Please design the lid over the drive end of our coil winder. It keeps fingers and wire ends out of turning parts, while the operator still sees them. It comes off by hand, without tools, several times a week.

Two upright plates, 105 mm apart inside, carry five pegs. Take the first front peg as the datum. The front pegs stand at 0, 95 and 190 mm along the machine. The rear pegs stand 117.5 mm behind that row, at 63 and 178 mm. Each peg has a shoulder, 12 mm across and 11 mm high, for the lid to rest on and an 8 mm spigot that rises 5 mm above it. A screw head 7.6 mm wide sits on top.

The lid must reach from 20 mm before the datum to 210 mm past it, and over both plates. Allow for an elbow: 100 N in the middle. It is used indoors, 60 a year.

A flat sheet is enough for the top, since the pegs already locate it and set its height. I choose cast acrylic: it is clear, resists scratches from daily handling better than polycarbonate, and comes off the laser with a clean edge. It needs no tool at 60 a year.

The sheet is 137 × 240 mm. It runs from 26 mm before the datum to 214 mm past it and covers both rows of pegs.

A flat sheet alone doesn't keep fingers out at the sides: on the 11 mm shoulders it leaves an 11 mm slot above both plates, and a finger fits through. So two strips of the same 5 mm sheet, 10 mm high and 240 mm long, are glued on edge beneath it, just inside the plates. They end 1 mm above the plates' tops, and the gap that is left is less than 3 mm. They stand at least 1 mm clear of the shoulders. Outside them the slot remains as a finger hold, 17 mm deep, for lifting the lid. Sheet and strips are annealed at 80 °C before gluing, since solvent cement crazes a fresh laser edge. The ends stay open, with the spindle's collet nut turning 40 mm inside the far one, and lifting the lid stops nothing. Beside that nut the wire guide, which has its own motor, can trap a finger against the headstock even while the spindle stands still: the stop button must be pressed, and everything be at rest, before a hand goes in.

At 5 mm thick it lies level with the spigots' tops. An elbow presses on one spot, so I count only half the width, 120 mm: 100 N over the 117.5 mm span gives 100 × 117.5 / 4 / 500 = 5.9 MPa and about 0.9 mm of sag. Cast acrylic breaks at about 70 MPa.

The five holes are 8.8 mm. They pass the screw heads and leave 0.4 mm all round the spigots, so the lid lifts straight off without jamming. At least 5 mm of sheet remains outside each hole. The corners are rounded to 4 mm for the hands.

The model, in CadQuery:

```python
"""Clear cover.

The origin is a lower corner of the sheet; x runs to the rear, y along the machine and z up.
The first front peg, the brief's datum, stands at x = 9.5, y = 26. The sizes below are places in the whole machine.
"""

import cadquery as cq

FRONT_X = 108
FRONT_T = 15
REAR_X = 228
REAR_T = 10
COVER_X, COVER_Y, COVER_T, COVER_HOLE = (106, 243), (46, 286), 5, 8.8
STRIP_X, STRIP_H = ((123, 128), (221, 226)), 10  # inside the plates and clear of the pegs' shoulders
COVER_FEET = [*((FRONT_X + FRONT_T / 2, y) for y in (72, 167, 262)), *((REAR_X + REAR_T / 2, y) for y in (135, 250))]

width = COVER_X[1] - COVER_X[0]
length = COVER_Y[1] - COVER_Y[0]

cover = (
    cq.Workplane("XY")
    .box(width, length, COVER_T, centered=False)
    .edges("|Z")
    .fillet(4)
    .faces(">Z")
    .workplane(origin=(0, 0, 0))
    .pushPoints([(x - COVER_X[0], y - COVER_Y[0]) for x, y in COVER_FEET])
    .hole(COVER_HOLE)
)

for x0, x1 in STRIP_X:  # glued on, to keep fingers out of the slots above the plates
    strip = (
        cq.Workplane("XY", origin=(x0 - COVER_X[0], 0, -STRIP_H))
        .box(x1 - x0, length, STRIP_H, centered=False)
    )
    cover = cover.union(strip)

result = cover
```
